Each roller of a hot dog grill turns in two plain bearings, one in each side wall. Please design that bearing.

The datum is the wall's inner face, on the roller's axis. The wall is 1 mm steel with 0.07 mm of powder coat, and has a 30 mm hole. A round-ended tab 2.5 mm wide reaches into the hole to 13.95 mm from the axis, to stop the bearing turning. The roller is a polished 25 mm stainless tube, and its neighbours are 39 mm away. On the drive side a collar of 35 mm diameter, welded to the tube, turns 4.55 mm outside the datum and should run on the bearing's end. On the food side no more than 13 mm may be used.

The roller turns at 5 rpm and reaches 250 °C. Fat runs along it and should stay out of the housing. A hand may press with 150 N close to one end. It must fit without tools or screws. We need 54,000 a year.

At 250 °C, beside food and without grease, PTFE is the natural bearing material, though its limit of about 260 °C is close. The loads are small: 150 N on 25 x 14.3 mm of bore is 0.42 MPa, at a sliding speed of 6.5 mm/s.

I turn it from tube. The bore is 25.4 mm, which leaves 0.4 mm of play for heat growth and still wipes most of the fat back. On the food side a 33 mm head, 10 mm long, covers the hole's edge and stays 6 mm from its neighbour.

The part snaps into the wall. A 29.7 mm neck, 1.3 mm long, takes the coated sheet. Behind it a 31 mm barb holds, tapering to 29 mm as a lead-in. The outer end stands 4.3 mm from the datum, so the collar has 0.25 mm of play before it runs on it.

A milled notch 3 mm wide takes the wall's tab and leaves 1 mm of material over the bore.

The part in CadQuery (millimetres):

```python
"""Bushing."""

import cadquery as cq

WALL_T = 1
ROLLER_D = 25
BUSH_D, BUSH_L, BUSH_EASE, BUSH_BORE = 33, 10, 1.5, ROLLER_D + 0.4
SEAT_D, SEAT_W, SEAT_PLAY, BARB, BARB_L = 30, WALL_T + 0.3, 0.3, 0.5, 3  # snap seat in the wall
NOTCH_W, NOTCH_R = 3, 15.2  # takes the wall's locking tab


def turned(*profile):
    """A solid of revolution about z from its (radius, z) corners."""
    return cq.Workplane("XZ").polyline(profile).close().revolve(360, (0, 0), (0, 1))


bore, head, seat, end = BUSH_BORE / 2, BUSH_D / 2, (SEAT_D - SEAT_PLAY) / 2, SEAT_W + BARB_L
bushing = turned((bore, -BUSH_L), (head - BUSH_EASE, -BUSH_L), (head, BUSH_EASE - BUSH_L), (head, 0), (seat, 0), (seat, SEAT_W),
                 (SEAT_D / 2 + BARB, SEAT_W), (SEAT_D / 2 + BARB, SEAT_W + 0.5), (SEAT_D / 2 - BARB, end), (bore, end))
notch = cq.Workplane("XY").center(NOTCH_R + 2, 0).slot2D(2 * 2 + NOTCH_W, NOTCH_W).extrude(end)

result = bushing.cut(notch)
```
